- Closes the upper part of a cable opening in the back of a robot's cast lower arm, and comes off for work on the harness.
- Seat: a flat machined face, 120 mm wide and 334 mm high. Datum is its centre.
- Opening: 70 mm wide. It ends 135 mm above the centre and runs on below the seat, where the harness enters; that lower part stays open.
- M6 threads in the seat at 47 mm each side, at heights of -150, 0 and +150 mm.
- No load but its own weight, the arm's movement and a hand leaning on it.
- Lint and dust, no water jets.
- 400 robots a year, one each.

Since the seat is flat and nothing loads the cover, a flat sheet is enough: no folds and no ribs. I laser-cut it from 2 mm S235 with its six 6.6 mm holes, so it needs no drilling jig. Over a 70 mm opening 2 mm is stiff enough to lean on.

The outline is 116 x 330 mm, 2 mm inside the seat all round, so a casting that is slightly off doesn't leave a sheet edge standing out. The screws sit 11 mm from the long edges and 15 mm from the short ones. Corners have a 10 mm radius and the outer edge is broken, because fitters handle it. Low button-head screws keep the back of the arm smooth. A gasket isn't needed, as the opening below is open anyway.

The part in FreeCAD (millimetres):

```python
"""Arm cover."""

import FreeCAD as App
import Part
from FreeCAD import Vector

CLEARANCE_HOLE = 6.6  # M6
UP = Vector(0, 0, 1)

ARM_COVER_SPOTS = [(u, v) for u in (-47, 47) for v in (-150, 0, 150)]
ARM_COVER_SIZE = (116, 330)

width, height = ARM_COVER_SIZE
thickness = 2
radius = 10

plate = Part.makeBox(width, height, thickness, Vector(-width / 2, -height / 2, 0))
corners = [e for e in plate.Edges if e.BoundBox.ZLength > thickness / 2]
plate = plate.makeFillet(radius, corners)

holes = [
    Part.makeCylinder(CLEARANCE_HOLE / 2, thickness + 2, Vector(u, v, -1), UP)
    for u, v in ARM_COVER_SPOTS
]

result = plate.cut(holes)
Part.show(result)
```
